- Front upright of an open-sided freezer rack, one each side. It ties five decks together and is where a hand steadies the rack.
- Decks: each offers a flat vertical flange, 14 mm high and 0.5 mm thick, on the outside of the rack. Measured from the freezer's shelf, the flanges start at 1.5, 47.9, 94.3, 140.6 and 173.5 mm.
- The rack rests on its lowest deck, so the upright must not touch the freezer's shelf. It stays below the rack's top at 187.5 mm.
- Racks stand side by side: at most 1 mm may be added to each flank.
- Load: 50 N fore and aft, 170 mm up, when a frozen drawer is pulled.
- -86 °C to 121 °C steam.
- 2,000 a year.

A flat strip is enough, since the decks' flanges already give flat laps. It is laser-cut from 0.8 mm stainless 304 and adds only that to the flank. It is 184.5 mm long. Set 0.5 mm above the freezer's shelf, it covers most of the top flange and ends 2.5 mm below the rack's top.

The strip is 24 mm wide, so that each flange gets two spot welds 15 mm apart; with a single spot the joint could turn. The pull makes 50 x 170 = 8,500 N·mm. If the ten front laps took it all, each spot would carry 850 / 15 = 57 N, or about 12 MPa on a 2.5 mm nugget.

The ten weld places are marked on the outer face, at the middle of each flange. The corners are rounded to 1.5 mm for the hand.

The model, in OpenSCAD:

```openscad
// Post. Front post. It lies flat: x across, y up the rack, the outer face on top.

$fn = 96;

HEIGHT = 187.5;
LEVELS = 4;
SHEET = 0.5;
PLATE = 0.8;  // thin enough for a rack under 5 kg
HEM_R = SHEET;
HEM = HEM_R + SHEET;  // a hem's outside radius
CORNER_R = 1.5;
HEM_DROP = 2 * HEM - SHEET;  // the rack stands on the two hems of its base
PITCH = (HEIGHT - HEM_DROP - SHEET) / LEVELS;
UNDERSIDES = [for (n = [0 : LEVELS - 1]) HEM_DROP + n * PITCH];  // of the shelves
FLANGE = 14;
POST_W = 24;
POST_H = 184.5;
POST_Z = 0.5;
SPOT_D = 2.5;  // the electrodes' dents; on the machines they are only laser rings that mark the welds' places
SPOT_DEPTH = 0.15;
SPOT_EDGE = 4.5;
LAPS = concat(
    [for (z = UNDERSIDES) z + FLANGE / 2 - POST_Z],
    [HEIGHT - FLANGE / 2 - POST_Z]
);  // each flange's middle on a post
POST_SPOTS = [for (y = LAPS, x = [SPOT_EDGE - POST_W / 2, POST_W / 2 - SPOT_EDGE]) [x, y]];
eps = 0.01;

module post() {
    difference() {
        linear_extrude(PLATE)
            offset(r = CORNER_R) offset(delta = -CORNER_R)
                translate([-POST_W / 2, 0]) square([POST_W, POST_H]);
        for (p = POST_SPOTS)
            translate([p[0], p[1], PLATE - SPOT_DEPTH])
                cylinder(d = SPOT_D, h = SPOT_DEPTH + eps);
    }
}

post();
```
